- Pivot for one folding propeller blade, between the hub's cast aluminium seat and its cap.
- Datum: the seat's underside, which lies on the motor.
- Seat: hole reamed to 10 mm, heights 1.6 to 5.2. Below it is a recess 13.6 mm wide, open downward.
- Blade: plastic root 6 mm thick, bore 10.25 mm, its middle at height 9.8. It must keep its 0.3 mm of end play however tight the cap is.
- Washers: one of nylon on each side of the blade, 0.5 mm thick, bore 10.2 mm. The lower one rests at height 6.3 on a wave washer, which stands in a pocket and 0.3 mm proud of the seat's face at height 6.
- Cap: underside at height 13.3, with a recess 10.3 mm wide whose roof is at 14.2. An M5 x 12 bolt comes down through it, head seated at 16.8.
- Load at 5,500 rpm: 1.7 kN sideways from the blade, and 46 N upward.
- Spray and fertiliser.
- 36,000 a year.

The bolt's clamping force must pass the blade by, so the bush is also the spacer: its top stands against the cap's roof at 14.2 mm, and the blade keeps its play.

It is pressed into the seat from below. The body is 10.04 mm across, for 0.04 mm of interference. A flange 13 mm wide and 1.5 mm thick takes the upward pull, and stays 0.1 mm above the seat's underside so that the hub lies flat.

The bush is tapped M5 right through, and the bolt engages about 9 mm. Treated as a cantilever from the seat, the wall sees 1,700 x 4.6 / 93 = 84 MPa, which stainless 303 bears easily. But 303 is rich in sulphur and pits where chloride fertiliser creeps into the blade's bore, so the bush must be made of stainless 316, which bears the 84 MPa easily too.

The whole part is turned, drilled and tapped in one chucking, so thread, pivot and flange share an axis. A 0.4 mm chamfer leads it into the seat and the cap.

CAD program (FreeCAD, mm):

```python
"""Blade bush. The blade's pivot, tapped M5. Its flange takes the thrust, and its top locates the cap."""

import FreeCAD as App
import Part
from FreeCAD import Vector

BELL_TOP = 37
ROOT_T = 6
BUSH_D, BUSH_FIT, BUSH_FLANGE_D, BUSH_FLANGE_T, BUSH_PILOT = 10, 0.04, 13, 1.5, 0.9
WASHER_T = 0.5
ROOT_PLAY = 0.3
SEAT_H = 6
HUB_CAP_Z = BELL_TOP + SEAT_H + ROOT_PLAY + ROOT_T + 2 * WASHER_T
BUSH_L = HUB_CAP_Z + BUSH_PILOT - BELL_TOP


def spun(profile):
    """Revolves (radius, height) corners about the Z axis."""
    points = [Vector(r, 0, z) for r, z in profile]
    section = Part.Face(Part.makePolygon(points + points[:1]))
    return section.revolve(Vector(0, 0, 0), Vector(0, 0, 1), 360)


BUSH_SHOULDER = BUSH_FLANGE_T + 0.1
BUSH_PROFILE = [
    (BUSH_FLANGE_D / 2, 0.1),
    (BUSH_FLANGE_D / 2, BUSH_SHOULDER),
    ((BUSH_D + BUSH_FIT) / 2, BUSH_SHOULDER),
    ((BUSH_D + BUSH_FIT) / 2, BUSH_L - 0.4),
    ((BUSH_D + BUSH_FIT) / 2 - 0.4, BUSH_L),
]

bush = spun([(2.5, 0.1), *BUSH_PROFILE, (2.5, BUSH_L)])

result = bush
Part.show(result)
```
